Both cameras of a pipe crawler, front and rear, look out through a sapphire window 18 mm across between two lamp windows of 12 mm, and one common part keeps all three in place. The windows lie flush with a flat wall on their O-rings, the lamps 20 mm to each side of the lens, and the wall has M2 threads 11.5 mm to each side; the smaller of the two faces is 60 by 38 mm, less a rounding of 2 mm along its edges. Gas inside pushes the windows out with about 15 N in all, while the front scrapes along sewer walls. Plan for 400 a year.

Three windows held by two screws call for a stiff, flat plate. I mill it from 3 mm thick 6061-T6 and anodise it.

The openings are 14.5 mm for the lens and 8 mm for the lamps. That leaves lips of 1.75 and 2 mm on the glass, which hold it down against its O-ring. Each opening flares outward at 45 degrees, so the rim doesn't cut into the picture or the light.

The M2 screws are countersunk, so that nothing catches on the wall. Their heads just fit: 0.5 mm of face remains between each head and the flares beside it.

The outline follows the windows, a 29 mm disc with an 18 mm lobe each side, 58 mm long, so one plate suits both faces. On the smaller one its tips reach 1 mm past the flat and stand up to 0.3 mm clear of the rounded edge; the lamp windows end 2 mm inside the flat, so they are held all the same. Fillets of 12 mm join disc and lobes, and the outer edge is chamfered by 0.8 mm.

CAD program (CadQuery, mm):

```python
"""Faceplate. Holds the windows of a camera and its two lamps; front and rear have the same."""

import cadquery as cq

BOTH = (-1, 1)
CLEARANCE = {1.6: 1.8, 2: 2.4, 2.5: 2.9, 3: 3.4, 4: 4.5}  # ISO 273 medium
SUNK_HEAD = 2.24  # ISO 10642: head over thread
FACE_T, FACE_D, FACE_LOBE_D, FACE_LAMP_AT, FACE_SCREW_AT = 3, 29, 18, 20, 11.5

lamps = [(s * FACE_LAMP_AT, 0) for s in BOTH]
plate = (
    cq.Workplane("XY")
    .slot2D(2 * FACE_LAMP_AT + FACE_LOBE_D, FACE_LOBE_D)
    .extrude(FACE_T)
    .union(cq.Workplane("XY").circle(FACE_D / 2).extrude(FACE_T))
)
plate = (
    plate.edges("|Z")
    .filter(lambda e: 1 < abs(e.Center().x) < FACE_D / 2 - 1)
    .fillet(12)
    .faces(">Z")
    .edges()
    .chamfer(0.8)
)
plate = (
    plate.faces(">Z")
    .workplane(origin=(0, 0, FACE_T))
    .tag("front")
    .cskHole(14.5, 17.5, 90)
    .workplaneFromTagged("front")
    .pushPoints(lamps)
    .cskHole(8, 11.5, 90)
    .workplaneFromTagged("front")
    .pushPoints([(s * FACE_SCREW_AT, 0) for s in BOTH])
    .cskHole(CLEARANCE[2], SUNK_HEAD * 2, 90)
)

result = plate
```
